Two nested coil springs, 7.7 mm across, hang out of the hollow lower end of a prosthetic knee and need an enclosure with an adjustable foot.

Zero is the end face of the knee's steel pyramid, measured downward:
- The pyramid has an M10 × 0.5 thread, 5.3 mm deep, and an 8 mm bore beyond.
- The springs stand on an M9 × 1 set screw, 6 mm long. Its upper face must adjust from 15 to 23 mm below zero, turned with a key from below.
- Springs and screw are put in from below, after the enclosure is fitted.
- The springs push down with at most 114 N, pulsing at every step.
- The shin leaves a free space 28 mm across and 40 mm deep. It may be set 7° off the pyramid's axis, about a point 32.5 mm above zero.

It sees sweat but carries none of the wearer's weight. 2,000 a year.

In use only 114 N acts here, so the tube can be thin and easy to cut. I turn it from C360 brass bar, which threads cleanly and does not rust.

It is 11 mm outside and 29 mm long below the pyramid. At 7° its end swings to 13 mm from the middle of the free space, which still clears. Its lower 16 mm are tapped M9 × 1. The screw's upper face reaches 14 mm into that thread at its deepest setting; at its shallowest, its lower face is flush with the tube's mouth. An M9 × 1 thread is tapped from an 8 mm hole, the same as the bore, so the springs pass through the tapped part.

On top, a 4.5 mm spigot threaded M10 × 0.5 screws in until the tube's shoulder seats, short of the thread's 5.3 mm. A relief groove of 9.3 mm lets it seat squarely. This is the weakest section: 114 N on 17.7 mm² is 6.4 MPa. Tightening loads it far more: 3 N m, at a friction of 0.15, pulls it with about 1.8 kN, or 100 MPa. Half-hard C360 bar yields at about 300 MPa, so it holds. The tapped wall is 1 mm thick, so the tube must be held in a collet, not in pliers.

The model, in CadQuery:

```python
"""Spring housing, upright as in the knee: z = 0 is its lower mouth, and the pyramid's end face, the brief's zero, is at z = 29."""

import cadquery as cq

M9_FINE = 1
LEAD_IN = 0.3
SPRING_BORE = 8  # as in the pyramid
HOUSING_THREAD = 10
HOUSING_D = 11
HOUSING_L = 29
SPIGOT_L = 4.5  # screwed into the pyramid up to the tube's shoulder, with 3 N m and thread locker
SPIGOT_RELIEF = (9.3, 1.1)
SPIGOT_CHAMFERS = (0.35, 0.2)  # thread, bore
PRELOAD_SCREW = (SPRING_BORE + M9_FINE, 6, 4)  # thread, length, key; the springs pass through its tapped hole
PRELOAD_TAP_DEPTH = 16

tube = (
    cq.Workplane("XY")
    .circle(HOUSING_D / 2)
    .extrude(HOUSING_L)
    .faces("<Z")
    .edges()
    .chamfer(LEAD_IN)
    .faces(">Z")
    .workplane()
    .circle(SPIGOT_RELIEF[0] / 2)
    .extrude(SPIGOT_RELIEF[1])
    .faces(">Z")
    .workplane()
    .circle(HOUSING_THREAD / 2)
    .extrude(SPIGOT_L - SPIGOT_RELIEF[1])
    .faces(">Z")
    .edges()
    .chamfer(SPIGOT_CHAMFERS[0])
    .faces(">Z")
    .workplane()
    .hole(SPRING_BORE)
    .faces(">Z")
    .edges(cq.selectors.RadiusNthSelector(0))
    .chamfer(SPIGOT_CHAMFERS[1])
    .faces("<Z")
    .workplane()
    .hole(PRELOAD_SCREW[0], PRELOAD_TAP_DEPTH)
)

result = tube
```
